On the sweep tail of a pool cleaner, a soft hose of 15 mm outside and 10 mm bore is pushed 20 mm over a jet's 11.4 mm barb, where it swells to 15.8 mm, and 193 kPa tries to blow the jet off with 20 N. A collar round the hose must secure that joint, and its end face must also keep a loose roller ring of 23.4 mm bore from sliding up the hose. A second copy sits on the bare hose further up and has to stay put as the tail drags over steps, which makes 12,000 a year.

One tapered bore does both jobs. It runs from 14.7 mm near the thin end to 15.6 mm near the thick end, then flares to 16.8 mm as a lead-in. Pushed thick end first over the swollen hose, it wedges the hose on the barb by about a tenth of its wall. On bare hose the thin end alone is 0.3 mm under size, and grips.

The thick end is 25 mm across, so it overlaps the ring's bore by 0.8 mm all round and holds it back. From there the outside tapers to 18 mm, and at the jet the tail meets a step with a slope instead of a shoulder.

Rigid PVC holds its shape against the soft hose. The collar is 22.5 mm long and injection moulded, with the parting near its thick end and a single pin for the tapered bore.

CAD program (FreeCAD, mm):

```python
"""Tail collar. Its bore tapers: pushed over the barb, it wedges the stretched hose by a tenth of its wall; its thin end also grips the bare hose."""

import math

import FreeCAD as App
import Part
from FreeCAD import Vector

TAIL_D = 15
GRIP = 0.3  # the bore is this much under the hose's diameter near the thin end, and this much over its radius near the thick end
SLEEVE_D = 25
CONE_L = 22.5


def section(points):
    """The half section (radius, z) of a round form on the upright axis; a third number rounds that corner."""
    corners = [Vector(p[0], 0, p[1]) for p in points]
    turns = []
    for i, (point, corner) in enumerate(zip(points, corners)):
        if len(point) == 2:
            turns.append([corner])
            continue
        radius = point[2]
        back = (corners[i - 1] - corner).normalize()
        ahead = (corners[(i + 1) % len(corners)] - corner).normalize()
        inward = (back + ahead).normalize()
        half = back.getAngle(ahead) / 2
        start = corner + back * (radius / math.tan(half))
        middle = corner + inward * (radius / math.sin(half) - radius)
        end = corner + ahead * (radius / math.tan(half))
        turns.append([start, middle, end])
    edges = []
    for turn, following in zip(turns, turns[1:] + turns[:1]):
        if len(turn) == 3:
            edges.append(Part.Arc(*turn).toShape())
        edges.append(Part.LineSegment(turn[-1], following[0]).toShape())
    return Part.Face(Part.Wire(edges))


def cone_section():
    """The outside and the bore's mouth of one cone, from its thin end."""
    bore = TAIL_D / 2
    return [(bore + 0.5, 0), (bore + 1.6, 0), (SLEEVE_D / 2, CONE_L - 4, 8), (SLEEVE_D / 2, CONE_L, 0.6)]


collar = section([*cone_section(), (TAIL_D / 2 + 0.9, CONE_L), (TAIL_D / 2 + GRIP, CONE_L - 1.5), (TAIL_D / 2 - GRIP / 2, 1)])

result = collar.revolve(Vector(0, 0, 0), Vector(0, 0, 1), 360)
Part.show(result)
```
